A short air cylinder stands on a gripper's frame plate and works its jaws at up to 0.8 MPa; the plate is 10 mm thick, has a 39 mm hole for the rod, and is open beneath between two side plates 102 mm apart; this part is the cylinder's lower end and guides the rod. It carries a barrel of 160 bore and 168 outside, sealed by a 5 mm O-ring, is held down by four M12 tie rods on a 134 mm square, and guides a 35 mm rod in a 35 × 39 × 20 bush above a 35 × 45 × 7 seal; a G1/4 port on one side feeds the room under the piston. The pressure puts 15 kN on it toward the frame plate, the air around is oily, and 60 are needed a year.

The frame plate backs this part, but it is thin and open beneath, so the 15 kN also bends the part. Were the tie rods its only support, half the load, 7.7 kN, would act 32 mm inside them and give 246 N m; across the seal's recess the square has a section modulus of 125 × 24² / 6 = 12,000 mm³, which makes 20.5 MPa. Aluminium 6061-T6 yields at 240 MPa and will do; anodising guards it against condensate. I saw it from square bar, 170 mm a side, which leaves 18 mm from the tie rods to the edge, and turn the spigot and the rod's bore in one setting so that rod and barrel share an axis.

The square is 24 thick because of the port: a G1/4 thread in its middle leaves about 5 mm above and below. From there an 8 mm drilling leads inward and a 6 mm one rises into the barrel.

A spigot of 159.9, 12 high, centres the barrel. Its groove has a root of 151.6, which squeezes the ring by 16 percent. Spigot and square together give the 39 mm bore enough length for the bush. The rod seal sits in a recess, 45 across and 7.5 deep, in the lower face, where the frame plate keeps it in.

The model, in build123d:

```python
"""Clamp base."""

from build123d import *

CLAMP_BORE = 160
CLAMP_SIDE = 170
CLAMP_TIES = 134
CLAMP_ROD = 35
CLAMP_BASE_T = 24
CLAMP_SPIGOT = 12
RING_ROOT = 151.6
RING_GROOVE = 6.6
G18, G14, G12 = 9.73, 13.16, 20.96  # ISO 228 pipe threads
PITCH = {5: 0.8, 6: 1, 8: 1.25, 10: 1.5, 12: 1.75, 16: 2, 20: 2.5, 24: 2, 25: 1.5, 32: 1.5, G18: 0.907, G14: 1.337, G12: 1.814}
TAP_DRILL = {5: 4.2, 6: 5, 8: 6.8, 10: 8.5, 12: 10.2, 16: 14, 20: 17.5, 24: 22, G14: 11.8, G12: 19.25}
CLEAR = {5: 5.5, 6: 6.6, 8: 9, 10: 11, 12: 13.5, 16: 17.5, 20: 22}
DOWN = (Align.CENTER, Align.CENTER, Align.MAX)
X, Y, Z = Vector(1, 0, 0), Vector(0, 1, 0), Vector(0, 0, 1)
BOTH = (-1, 1)


def facing(at, way, x=None):
    """A place whose z points that way."""
    return Location(Plane(Vector(at), x_dir=x or (Y if abs(Vector(way).X) > 0.9 else X), z_dir=way))


def across(x, y, z):
    """A place at (x, y, z) whose z points to +X."""
    return facing((x, y, z), X)


def half_section(*corners):
    """The section of a turned piece through (diameter, z); a third number chamfers that corner."""
    spots, points = [Vector(c[0] / 2, c[1]) for c in corners], []
    for k, (corner, spot) in enumerate(zip(corners, spots)):
        sides = (spots[k - 1], spots[(k + 1) % len(spots)])
        points += [spot + (side - spot).normalized() * corner[2] for side in sides] if len(corner) == 3 else [spot]
    with BuildSketch(Plane.XZ) as shape:
        Polygon(*points, align=None)
    return shape.sketch


def holes(d, *spots):
    """Holes right through, along z."""
    with Locations(*spots):
        Cylinder(d / 2, 2000, mode=Mode.SUBTRACT)


def blind(d, depth, *places):
    with Locations(*places):
        Cylinder(d / 2, depth, align=DOWN, mode=Mode.SUBTRACT)


def tapped(d, depth, *places):
    """Blind threads, drilled three pitches deeper; each place lies on the face, with z outward."""
    blind(d, depth, *places)
    blind(TAP_DRILL[d], depth + 3 * PITCH[d], *places)


def grid(width, height):
    return [(sx * width / 2, sy * height / 2) for sx in BOTH for sy in BOTH]


def cap_spigot(z):
    """The corners of an end cap's spigot, with the groove of its O-ring"""
    d = CLAMP_BORE - 0.1
    return [(d, z), (d, z + 2), (RING_ROOT, z + 2), (RING_ROOT, z + 2 + RING_GROOVE), (d, z + 2 + RING_GROOVE), (d, z + CLAMP_SPIGOT, 1)]


def clamp_port(side, z, top):
    """A G1/4 port from +x, and its way up into the barrel."""
    tapped(G14, 12, across(side, 0, z))
    blind(8, 28, across(side, 0, z))
    blind(6, top - z, (side - 22, 0, top))


top = CLAMP_BASE_T + CLAMP_SPIGOT
with BuildPart() as base:
    with BuildSketch():
        RectangleRounded(CLAMP_SIDE, CLAMP_SIDE, 10)
    extrude(amount=CLAMP_BASE_T)
    revolve(half_section((0, CLAMP_BASE_T), *cap_spigot(CLAMP_BASE_T), (0, top)), Axis.Z)
    holes(CLAMP_ROD + 4, (0, 0))  # guide bush
    blind(CLAMP_ROD + 10, 7.5, facing((0, 0, 0), -Z))  # rod seal
    holes(CLEAR[12], *grid(CLAMP_TIES, CLAMP_TIES))
    clamp_port(CLAMP_SIDE / 2, CLAMP_BASE_T / 2, top)

result = base.part
```
